A drone motor's shaft joins its rotating bell to two bearings and centres the propeller. Heights are in mm above the arm on which the motor sits.

- Bearings: bore 2, the lower from 0 to 2.5, the upper from 8.8 to 11.3. Their inner rings are 3.5 outside. The shaft must slide through both at assembly.
- Bell: a hole of 2.00 from 11.8 to 16.4, fixed to the shaft for good.
- Propeller: on the bell at 16.4, hub 5 high with a 1.5 bore. Two screws into the bell drive it, so the shaft carries no drive torque.
- Thrust lifts the shaft with about 3.2 N. It is held below the lower bearing by an O-ring (0.48 when squeezed), a washer of 0.3 and a 0.4 E-clip for a 1.5 groove.
- Room below: 3.
- Up to 40,000 rpm; crashes bend shafts. Yearly quantity 2,000.

Crashes try to bend it and the bearings need a true, hard surface, so the shaft is 420 stainless: turned soft, hardened, then ground on both sides of its collar.

The collar, 2.9 mm across and 0.5 long, does two jobs. It stops the bell at the right height, and it rests on the upper bearing's inner ring without reaching the outer one.

Above it the seat is 2.02 mm, a 0.02 mm press in the bell. It tapers to a 1.48 mm pilot that stands 4 mm into the propeller's 5 mm hub. Below it the journal is 1.99 mm and slides through both bearings.

The clip's groove is 0.45 mm wide, with its lower edge 1.18 mm below the arm's face: O-ring, washer and clip added up. Even at the 1.5 mm groove, thrust gives only 3.2 / 1.77 = 1.8 MPa. The end stops at −2 mm, within the room.

The model, in FreeCAD:

```python
"""Shaft. It is pressed into the bell up to its collar, which rests on the upper bearing; the journal slides through both inner rings."""

import FreeCAD as App
import Part
from FreeCAD import Vector

TUBE_TOP = 11.3
BELL_FLOOR = 11.8
BELL_TOP = 16.4
SHAFT_END = -2
JOURNAL_D = 1.99
COLLAR_D = 2.9
SHAFT_SEAT_D = 2.02
PILOT_D = 1.48
PILOT_L = 4
SHIM_T = 0.3
CLIP_T = 0.4
GROOVE_D = 1.5
GROOVE_W = 0.45
CORD_FITTED = 0.48
CLIP_Z = -CORD_FITTED - SHIM_T - CLIP_T


def turned(profile):
    """A solid of revolution about z from (radius, z) points."""
    points = [Vector(radius, 0, z) for radius, z in profile]
    face = Part.Face(Part.makePolygon(points + [points[0]]))
    return face.revolve(Vector(0, 0, 0), Vector(0, 0, 1), 360)


r, groove, top = JOURNAL_D / 2, CLIP_Z + GROOVE_W, BELL_TOP + PILOT_L
shaft = turned([(0, SHAFT_END), (r - 0.2, SHAFT_END), (r, SHAFT_END + 0.2), (r, CLIP_Z), (GROOVE_D / 2, CLIP_Z), (GROOVE_D / 2, groove), (r, groove),
                (r, TUBE_TOP), (COLLAR_D / 2, TUBE_TOP), (COLLAR_D / 2, BELL_FLOOR), (SHAFT_SEAT_D / 2, BELL_FLOOR), (SHAFT_SEAT_D / 2, BELL_TOP - 0.4),
                (PILOT_D / 2, BELL_TOP - 0.1), (PILOT_D / 2, top - 0.2), (PILOT_D / 2 - 0.2, top), (0, top)])

result = shaft
Part.show(result)
```
